On a laser welding head, a small tube guides filler wire into the weld. Your part holds that tube. Datum: the laser spot; "up" is back along the beam, "out" is away from it.

- Mounting face on the head: 50 mm out, ending 142 mm up. The camera cover's foot lies on the same face, from 175 mm up. M4 threads are 163 mm up, 17.5 mm either side of centre.
- The wire comes in at 35° to the beam. The guide's shoulder bears 125 mm from the spot, measured along the wire; behind it an M6 thread takes a nut.
- A camera looks from 206 mm up, 82 mm out and 30 mm to one side, to a point 10 mm out from the spot. Don't block its view.

The setter must be able to aim the wire by about 2 mm each way, sideways and along the beam. Hot spatter lands here all day. Apart from the wire's push there is no load.

The guide needs a seat square to the wire, 55° from the mounting face. One bend in a flat strip gives that, so I laser-cut the bracket and fold it once. Spatter would burn off any coating, so it is bare 304 stainless, 4 mm thick to stay put when knocked.

The foot is 50 mm wide, to span the two threads. Beyond it the strip narrows to 18 mm. At the bend the camera's line passes about 17 mm from the centre, so some 8 mm stays free beside the neck.

Aiming is done with slots instead of loose joints. Those in the foot run along the beam, and the one for the guide runs across it. Each is 4 mm longer than its width, which gives ±2 mm in both directions. Tightening the screws and the nut fixes the setting.

The part in build123d (millimetres):

```python
"""Guide bracket. The laser spot is at (432, 0, 280); x runs along the beam toward the work, so up is -x, and out is +z."""

import math
from typing import NamedTuple
from build123d import *

Z = Vector(0, 0, 1)
CLEARANCE = {3: 3.4, 4: 4.5, 5: 5.5, 6: 6.6, 8: 9, 10: 11, 12: 13.5, 16: 17.5, 20: 22}


class Screws(NamedTuple):
    """A set of like screws. Each place lies under a head, with z pointing away from the work; grip is what the screw clamps."""
    name: str
    d: int
    length: int
    grip: float
    places: list
    standard: str = "ISO4762"

    def at(self, place, name=None):
        return self._replace(name=name or self.name, places=[place * p for p in self.places])


def spots(z_dir, points):
    return [Plane(p, z_dir=z_dir).location for p in points]


BEAM_OUT, FOCUS = 280, 432
BODY_TO = 290
BODY_DEEP = 50
WIRE_ANGLE, WIRE_GUIDE_OUT, GUIDE_BRACKET_T, GUIDE_BRACKET_WIDE = 35, 125, 4, 50
GUIDE_NECK, GUIDE_SLOT = 18, 4  # the camera looks past the neck; the slots aim the wire
WIRE_GUIDE = Pos(FOCUS, 0, BEAM_OUT) * Rot(0, WIRE_ANGLE - 90, 0) * Pos(0, 0, WIRE_GUIDE_OUT)  # z points back along the wire
GUIDE_SCREWS = Screws("Guide bracket screw", 4, 12, GUIDE_BRACKET_T, spots(Z, [(BODY_TO - 21, s * 17.5, BEAM_OUT + BODY_DEEP + GUIDE_BRACKET_T) for s in (-1, 1)]))


def bend_radius(t):
    return t if t < 3 else 1.5 * t


def strip(points, t, plane):
    """The section of bent sheet whose middle runs through points."""
    with BuildLine() as middle:
        FilletPolyline(*points, radius=bend_radius(t) + t / 2)
    faces = [Face(Wire.make_polygon([e @ 0 + n, e @ 1 + n, e @ 1 - n, e @ 0 - n])) if e.geom_type == GeomType.LINE else
             Face.revolve(Edge.make_line(e @ 0 + n, e @ 0 - n), math.degrees(e.length / e.radius), Axis(e.arc_center, (e @ 0 - e.arc_center).cross(e % 0)))
             for e in middle.edges() for n in [(e % 0).cross(Z) * (t / 2)]]
    return plane * Sketch([f if f.normal_at().Z > 0 else -f for f in faces]).fuse().clean()


t, z = GUIDE_BRACKET_T, BEAM_OUT + BODY_DEEP + GUIDE_BRACKET_T / 2
eye, way = (WIRE_GUIDE * Pos(0, 0, t / 2)).position, Plane(WIRE_GUIDE).x_dir
knee, tip = eye - way * ((eye.Z - z) / way.Z), eye + way * 14
with BuildPart() as bracket:
    extrude(strip([(BODY_TO - 30, z), (knee.X, z), (tip.X, tip.Z)], t, Plane.XZ), amount=GUIDE_NECK / 2, both=True)
    with BuildSketch(Plane.XY.offset(z)):
        with Locations((BODY_TO - 30, 0)):
            Rectangle(20, GUIDE_BRACKET_WIDE, align=(Align.MIN, Align.CENTER))
    extrude(amount=t / 2, both=True)
    with BuildSketch(Plane(WIRE_GUIDE)):
        SlotCenterToCenter(GUIDE_SLOT, CLEARANCE[6], rotation=90)
    extrude(amount=2 * t, both=True, mode=Mode.SUBTRACT)
    with BuildSketch(Plane.XY.offset(z)), Locations([(p.position.X, p.position.Y) for p in GUIDE_SCREWS.places]):
        SlotCenterToCenter(GUIDE_SLOT, CLEARANCE[GUIDE_SCREWS.d])
    extrude(amount=t, both=True, mode=Mode.SUBTRACT)

result = bracket.part
```
